- Holds a robot's horizontal arm along its back. 200 a year.
- Datum: x outward from the carriage's middle, z up from the adapter plate, y back from the arm's foot.
- Adapter plate below, ending at x 361: M6 screws at x -22, 25, 57, 90, 215, 335 and 5 mm dowels at x 8, 295, all at y 8.5.
- Arm's foot in front, from x 35 outward, z 17 to 87: M5 threads at x 68, 108, 208, 282, 347, z 23 and 81; 4 mm dowels at x 130, 305, z 23.
- Inward of x 35 the arm's bearing block and belt case, from z 14 up, lie in the same plane and must not bear.
- On the back: a tray on M4 at x 195, 280, 350, z 9; earth screws at x 7.5 and 57, z 22.
- A bracket sweeps past at z 89.5.
- Worst load: 1,200 N vertically at x 428, 211 mm in front. Sag matters most.

Bending asks for height, so the plate stands on edge. It is 87 mm high, level with the top of the arm's foot and 2.5 mm under the sweeping bracket, and 17 mm thick at its foot. At the M6 at x 90 the moment is 1,200 × 0.338 = 406 N m. Counting only 17 mm of thickness, that is 406,000 / (17 × 87² / 6) = 19 N/mm², which 6061-T6 bears well.

The load hangs in front and twists the plate as well, and twist makes most of the sag. About the middle of a plain 17 mm plate it is 1,200 × 0.2195 = 263 N m. Between the M6 at x 90 and the arm's last M5 at x 347 such a plate, taken as solid and alone, turns by 263,000 × 257 / (26,000 × 125,000) = 0.021 rad. That lowers the load by 4.6 mm; bending lowers it by 0.2 mm. The arm's body takes only part of the twist.

From x 30 outward and z 30 up, the plate is therefore 34 mm thick. Below that it stays at 17 mm, but for toes and a heel at the root, which leaves room for the tray, the earth screws and the lower M5 heads. The two rectangles, 57 × 34 and 30 × 17, add up to 469,000 + 32,000 = 501,000 mm⁴ against twist. About y 17 the twist is 1,200 × 0.228 = 274 N m, and turns them by 274,000 × 257 / (26,000 × 501,000) = 0.0054 rad. That leaves 1.2 mm of the 4.6 mm. More thickness would crowd the cables, which pass 7.5 mm behind. I leave the plate solid, at 2.4 kg: bores from below would lie close to the front face, where twist needs the metal.

Four of the six M6 threads lie at the root, where the moment is largest. Up to x 38 the front is recessed by 1.5 mm, so only the arm's machined foot bears. The M5 heads are sunk into the back, the upper ones by 23 mm, so that one length of screw serves both rows. All of it is milled from 45 mm plate.

A foot of 17 mm is narrow too, and the load acts both ways: when the tool presses down on its work, the arm is pushed up. Tipping over its front edge, the plate would pull on the M6 screws with 1,200 × 211 / 8.5 = 29,800 N, and over its back edge with 1,200 × 228 / 8.5 = 32,200 N. Two toes at the root therefore reach 9 mm forward under the arm, and a heel reaches 9 mm back. They leave 1,200 × 202 / 17.5 = 13,900 N with the load downward and 1,200 × 237 / 17.5 = 16,300 N with it upward, mostly on the four screws at the root. That is about 3,500 N and 4,100 N each.

Bending along the arm adds to this, shared among the four by their distance from where the plate tips. With the load downward that is x 98, and the screw at x -22 takes 1,200 × 330 × 120 / 21,500 = 2,200 N more, 5,700 N in all. With the load upward it is x -28, and the screw at x 90 takes 1,200 × 456 × 118 / 24,000 = 2,700 N more, 6,800 N in all. An M6 of class 8.8 is tightened to some 9,000 N, so the joint stays closed.

The toes are 9 mm high, 5 mm under the belt case. The gap between them, x 38 to 52, keeps a screw head in the adapter plate within reach. The heel is as high, which keeps it under the earth terminals, and ends at x 55, because the adapter plate narrows at x 57.

The model, in build123d:

```python
"""Y support."""

import math
from types import SimpleNamespace as Sizes
from build123d import *

EAST, WEST, NORTH, SOUTH, UP, DOWN = (1, 0, 0), (-1, 0, 0), (0, 1, 0), (0, -1, 0), (0, 0, 1), (0, 0, -1)
SIDES = (1, -1)
CUT = Mode.SUBTRACT
PITCH = {2: 0.4, 2.5: 0.45, 3: 0.5, 4: 0.7, 5: 0.8, 6: 1, 8: 1.25, 20: 1}  # M20 is fine
CORE = {2.5: 2.05, 3: 2.5, 4: 3.3, 5: 4.2, 6: 5, 8: 6.8, 20: 19}
CLEAR = {2: 2.4, 2.5: 2.9, 3: 3.4, 4: 4.5, 5: 5.5, 6: 6.6, 8: 9}
SINK = {2: 4.2, 3: 6, 4: 8, 5: 9.5, 6: 11}
RAIL_15 = Sizes(series="15, low", width=15, height=15, waist=11, top=24, gap=4.3, wide=34, long=61.4, steel=39.4, holes=(26, 26), bolt=4, deep=5, lips=(25, 4),
                screw=5, pitch=60, thread=8, kn=11.4, grams=140, per_mm=1.45)
RAIL_WIDE = Sizes(series="miniature wide 30, long, with dowel hole", width=30, height=9, waist=28, top=15, gap=3, wide=50, long=68.5, steel=53.8, holes=(35, 35), bolt=4, deep=4.5, lips=(30.5, 12.5),
                  screw=5, pitch=40, thread=6.5, kn=7.87, grams=167, per_mm=1.98)
RAIL_12 = Sizes(series="miniature 12, standard", width=12, height=8, waist=10, top=13, gap=3, wide=27, long=34.7, steel=21.7, holes=(15, 20), bolt=3, deep=3.5, lips=(14, 10),
                screw=4, pitch=25, thread=6, kn=2.84, grams=34, per_mm=0.65)
NUT_16 = Sizes(screw=16, d=28, long=47, out=10, flange=(48, 40, 58), holes=(15, 13.5), sunk=4.3, bolt_length=12, passage=19, style="flange to order", grams=241)
NUT_12 = Sizes(screw=12, d=24, long=38.5, out=10, flange=(40, 30, 40), holes=tuple(Vector(16, 0).rotate(Axis.Z, 30))[:2], sunk=0, bolt_length=16, passage=15,
               style="flanged nut 24 x 48.5, shrunk-on collar", grams=160)
NUT_NOSE = Sizes(screw=12, d=25.5, long=10, out=29, flange=None, nose=20, passage=14, style="nut 25.5 x 39 with nose M20x1, shrunk-on collar", grams=100)
BUMPER, SMALL_BUMPER = Sizes(piece="Bumper", d=30, bore=23), Sizes(piece="Small bumper", d=24, bore=18)
BUMPER_THICK, BUMPER_SUNK = 5, 1
X = Sizes(
    name="X", frame=Plane((0, 691, 0), x_dir=SOUTH, z_dir=UP).location, length=670, end=21, block=20, square=0,
    foot=55, top=39, shoulder=50, height=85, groove=12.5, strip=33, slider=346,
    end_screw=5, end_screw_length=25, end_holes=(46, (10, 41)), clamp_holes=20.6, port=4, port_length=6, port_z=57,
    foot_screw=6, foot_row=48, foot_holes=(33, 133, 290, 447, 547),
    side=(38, 55), side_length=77, table=20, pad=(18, 14), pad_pitch=67, pad_row=45, pad_screw=8, pad_pin=6,
    cap=106.5, crease=80, cap_width=57, nose=48, cap_holes=(33.5, 45),
    sensor_side=1, brackets=((160, -1), (592, 1)), flag_at=31, flag_blade=(-5, 8),
    axis=56, slot=29, wall=5, bays=((41.5, 46),), floor=4, chamber=(43.7, 52.5, 15, 36), pins=(21, 4.5), foot_pins=(83, 497), grease=(300, 56),  # inside of the body
    rail=RAIL_15, rails=(-21, 21), seat=9, rail_screw=12, carriages=(-52, 52), nut=NUT_16, bumper=BUMPER, lead=10, kn=10.8,  # guide and screw
    core=(-91, 84), core_width=24, sole_width=38, sole_thick=5.5, sole_screw=10, datum=(-72, 72, -4, 4), neck=24, bridge_at=0, bridge=33, lap=3, wing=14, ramp=24, bend=40,  # slider and strip under the cap
    motor_side=-1, motor=105, watts=400, torque=1.27, brake=False, motor_grams=1700, thrust=700, speed=500,  # servo
    centres=100, belt=15, case=(-31, 146, -53, 41), case_depth=43, case_inset=5)  # belt drive
Y = Sizes(
    name="Y", frame=Plane((35, 351, 170), x_dir=EAST, z_dir=SOUTH).location, length=464, end=16, block=16, square=35,
    foot=35, top=25, shoulder=27, height=63, groove=4.5, strip=19.5, slider=172,
    end_screw=4, end_screw_length=20, end_holes=(29, (8, 21.5)), clamp_holes=11, port=3, port_length=4, port_z=36,
    foot_screw=5, foot_row=29, foot_holes=(73, 173, 312, 412),
    side=(22, 34), side_length=47, table=17, pad=(14, 10), pad_pitch=38, pad_row=29, pad_screw=5, pad_pin=5,
    cap=80, crease=56, cap_width=36, nose=26, cap_holes=(19, 28),
    sensor_side=-1, brackets=((62, 1), (393, 1)), flag_at=0, flag_blade=(-5, 26),
    axis=35, slot=15.2, wall=4, bays=((22, 33), (25.5, 23)), floor=4.5, chamber=None, pins=(29, 14.75), foot_pins=(95, 270), grease=(215, 35),  # inside of the body
    rail=RAIL_WIDE, rails=(0,), seat=6.5, rail_screw=8, carriages=(-34.5, 34.5), nut=NUT_12, bumper=SMALL_BUMPER, lead=10, kn=6.3,  # guide and screw
    core=(-69, 67), core_width=18, sole_width=21.5, sole_thick=6, sole_screw=10, datum=None, neck=13.5, bridge_at=0, bridge=29, lap=3, wing=8, ramp=23, bend=40,  # slider and strip under the cap
    motor_side=1, motor=80, watts=200, torque=0.64, brake=False, motor_grams=1180, thrust=350, speed=500,  # ratings
    centres=75, belt=9, case=(-38, 107, -35, 35), case_depth=30, case_inset=3.5)  # belt
Z = Sizes(
    name="Z", frame=Plane((207, 254, 391), x_dir=DOWN, z_dir=SOUTH).location, length=329, end=13, block=14.5, square=30,
    foot=29, top=21, shoulder=27, height=54, groove=4.5, strip=15.5, slider=171,
    end_screw=4, end_screw_length=16, end_holes=(23.5, (7, 20)), clamp_holes=7, port=3, port_length=5, port_z=37,
    foot_screw=4, foot_row=25, foot_holes=(91, 171, 251),
    side=(17, 27.5), side_length=37.5, table=17, pad=(11.5, 7.5), pad_pitch=27.5, pad_row=23.75, pad_screw=4, pad_pin=4,
    cap=60, crease=38, cap_width=29.5, nose=24, cap_holes=(15, 22.5),
    sensor_side=1, brackets=((64.5, 1), (277, 1)), flag_at=1, flag_blade=(-6, 6),
    axis=30, slot=11, wall=5, bays=((19, 19),), floor=4.5, chamber=None, pins=(23.5, 13.5), foot_pins=(111, 231), grease=(150, 34),  # inside of the body
    rail=RAIL_12, rails=(0,), seat=6, rail_screw=8, carriages=(-24, 11.5), nut=NUT_NOSE, bumper=SMALL_BUMPER, lead=5, kn=7.9,  # guide and screw
    # Core and hump lie toward the motor, so that the cap runs down over the strip's clamp and the flag reaches the lower sensor
    core=(-52.5, 29), core_width=15, sole_width=15, sole_thick=17, sole_screw=20, datum=(-30, 23, -15, -13.5), neck=10, bridge_at=-19.5, bridge=18, lap=1.5, wing=7, ramp=27, bend=35,
    motor_side=-1, motor=113, watts=200, torque=0.64, brake=True, motor_grams=1600, thrust=720, speed=250,  # ratings
    centres=0)
PIN, PIN_SLOT, PIN_LENGTH = 4, 2, {3: 8, 4: 12, 5: 14, 6: 16}  # dowels
PIN_FIT = 0.02  # their holes are reamed so much under in one piece, and over in the other
BLIND_FOOT_HOLES = (33, 247)  # two more pairs in the foot of Y
DRIVE_FROM = 19
STRIP_OVER = 1
PULLEY = Sizes(teeth=20, d=30.69, deep=2.16, mouth=3.25, bottom=3.05, round=1.48, flange=36, rim=1.5, hub=8, screw_hub=20, motor_hub=26)
COUPLING = Sizes(d=32, at=23.5, hub=12, jaws=11, bore=15, slit=1, screws=(8.5, 11))
ADAPTER = Sizes(thick=13, half=57, long=77, arm=(-50, 23), reach=361, fillet=20, screws=(-22, 25, 57, 90, 215, 335), pin=5, pins=(8, 295),
                pockets=((-34, 34, -69, -18), (-34, 34, 32, 69), (100, 205, -44, 2), (212, 355, -45, 5)), pocket_deep=10)  # its underside
SUPPORT = Sizes(thick=17, start=-30, high=87)
SUPPORT_RIB = Sizes(start=30, low=30, back=34)  # thickens it against the arm's twist, above the tray, the earth screws and the lower M5 heads
SUPPORT_TOES = Sizes(front=-9, high=9, at=((-28, 38), (52, 98)))  # keep it from tipping forward; a screw head of the adapter plate lies between them
SUPPORT_HEEL = Sizes(start=-28, end=55, back=26, high=9)  # keeps it from tipping back when the tool presses down; under the earth terminals
SUPPORT_RECESS = Sizes(end=Y.frame.position.X + 3, low=10, deep=1.5, r=8)  # behind the bearing block and belt case of Y, so that only its body bears on the support
Y_TRAY = Sizes(start=114, end=414, out=430, top=135, rim=117, cheek=(156, 170, 20), screws=(195, 280, 350), screw_z=127)
EARTH = Sizes(body=(412, 380), support=(7.5, 57), support_z=22, cross=(-37, 85), washer=(8, 4.3, 0.5))  # M4 earth points
for m in (X, Y, Z):
    m.room = m.top - m.wall
    m.sole = m.seat + m.rail.top
    m.crest, m.rise = m.bridge + m.lap, m.wing + STRIP_OVER
    m.hump = m.crest + m.rise / math.tan(math.radians(m.ramp))
    m.flag_half = -m.flag_blade[0]
    m.stops = (BUMPER_THICK - BUMPER_SUNK + m.nut.out - m.core[0], m.length - BUMPER_THICK + BUMPER_SUNK - m.core[1])
    count = int((m.length - 20) // m.rail.pitch) + 1
    m.rail_holes = [m.length / 2 + (k - (count - 1) / 2) * m.rail.pitch for k in range(count)]
    m.drive = Plane((-m.block, 0, m.axis), x_dir=(0, m.motor_side, 0), z_dir=WEST).location  # outer face of the bearing block, x toward the motor
    m.shaft_end = DRIVE_FROM + m.belt + 2 + 2 * PULLEY.rim + PULLEY.hub if m.centres else COUPLING.at + COUPLING.hub
TABLE = (X.frame * Pos(X.slider, 0, X.height + X.table)).position  # origin of the adapter plate
ARM = Vector(0, Y.frame.position.Y, TABLE.Z + ADAPTER.thick)  # origin of the support
HOLES = []  # the hole table of the piece last built


def outline(points):
    """A closed sketch; a point (u, v, r) is a rounded corner."""
    with BuildSketch() as sketch:
        Polygon(*[p[:2] for p in points], align=None)
        for r in sorted({p[2] for p in points if len(p) == 3}):
            fillet([sketch.vertices().sort_by_distance(p[:2])[0] for p in points if p[2:] == (r,)], r)
    return sketch.sketch


def rectangle(u0, u1, v0, v1, r):
    return outline([(u0, v0, r), (u1, v0, r), (u1, v1, r), (u0, v1, r)])


def along_y(sketch, y0, y1, mode=Mode.ADD):
    extrude(Plane.XZ.offset(-y0) * sketch, amount=y1 - y0, dir=NORTH, mode=mode)


def drilled(points, out, d, depth, through=False, mouth=0, kind="drill"):
    """Holes at points of a face that looks along out; mouth: diameter of their 90 degree countersink."""
    HOLES.extend(Sizes(kind=kind, at=Vector(p), out=Vector(out), d=d, depth=depth, through=through, mouth=mouth) for p in points)
    below = (Align.CENTER, Align.CENTER, Align.MAX)
    with Locations(*[Plane(p, z_dir=out) for p in points]):
        Cylinder(d / 2, depth, align=below, mode=CUT)
        if mouth:
            Cone(d / 2, mouth / 2, (mouth - d) / 2, align=below, mode=CUT)


def tapped(points, out, size, depth, through=False, mouth=0, core=0):
    """core: length of a tap drill hole that runs right through."""
    drilled(points, out, CORE[size], core or (depth if through else depth + 2 * PITCH[size]), through or core > 0)
    drilled(points, out, size, depth, through, mouth, "tap")


def counterbored(points, out, size, thick, sunk, head=0):
    drilled(points, out, CLEAR[size], thick, True)
    drilled(points, out, head or SINK[size], sunk, kind="sink")


def reamed(points, out, d, fit=-PIN_FIT, short=1):
    """Holes for half a dowel; the reamer stops short of the drill."""
    depth = PIN_LENGTH[d] / 2 + 0.5
    drilled(points, out, round(d - 0.2, 1), depth + short)
    drilled(points, out, round(d + fit, 2), depth, mouth=d + 0.6, kind="ream")


def located(points, out, d):
    """A dowel hole, and in line with it a slot for the second dowel."""
    first, second = (Vector(p) for p in points)
    reamed([first], out, d, PIN_FIT)
    with BuildSketch(Plane(second, x_dir=second - first, z_dir=out)) as slot:
        SlotCenterToCenter(PIN_SLOT, d + PIN_FIT)
    extrude(slot.sketch, amount=-PIN_LENGTH[d] / 2 - 0.5, mode=CUT)


def foot_holes(m, along=None):
    return [(x, s * m.foot_row, 0) for x in along or m.foot_holes for s in SIDES]


def foot_pins(m):
    return [(x, -m.foot_row, 0) for x in m.foot_pins]


def moved(place, points):
    return [(place * Pos(p)).position for p in points]


SUPPORT_HOLES = [p for p in moved(Pos(-ARM) * Y.frame, foot_holes(Y, Y.foot_holes + BLIND_FOOT_HOLES)) if p.X < ADAPTER.reach]
SUPPORT_PINS = moved(Pos(-ARM) * Y.frame, foot_pins(Y))
SUPPORT_EARTH = [(x, SUPPORT.thick, EARTH.support_z) for x in EARTH.support]

s, recess, rib, toes, heel = SUPPORT, SUPPORT_RECESS, SUPPORT_RIB, SUPPORT_TOES, SUPPORT_HEEL
with BuildPart() as support:
    along_y(rectangle(s.start, ADAPTER.reach, 0, s.high, 1), 0, rib.back)
    along_y(outline([(s.start, 0), (ADAPTER.reach, 0), (ADAPTER.reach, rib.low), (rib.start, rib.low, 1), (rib.start, s.high), (s.start, s.high)]), s.thick, rib.back, CUT)
    for x0, x1 in toes.at:
        along_y(outline([(x0, 0), (x1, 0), (x1, toes.high, 1), (x0, toes.high, 1)]), toes.front, 0)
    along_y(outline([(heel.start, 0), (heel.end, 0), (heel.end, heel.high, 1), (heel.start, heel.high, 1)]), s.thick, heel.back)
    along_y(outline([(s.start, recess.low), (recess.end, recess.low, recess.r), (recess.end, s.high), (s.start, s.high)]), 0, recess.deep, CUT)
    for p in SUPPORT_HOLES:  # all heads bear at the same distance from the front, so one length of screw serves
        back = rib.back if p.Z > rib.low else s.thick
        counterbored([(p.X, back, p.Z)], NORTH, Y.foot_screw, back, back - s.thick + Y.foot_screw + 1)
    located(SUPPORT_PINS, SOUTH, PIN)
    tapped([(x, s.thick / 2, 0) for x in ADAPTER.screws], DOWN, 6, 15)
    reamed([(x, s.thick / 2, 0) for x in ADAPTER.pins], DOWN, ADAPTER.pin)
    tapped([(x, s.thick, Y_TRAY.screw_z - ARM.Z) for x in Y_TRAY.screws] + SUPPORT_EARTH, NORTH, 4, 9)

result = support.part
```
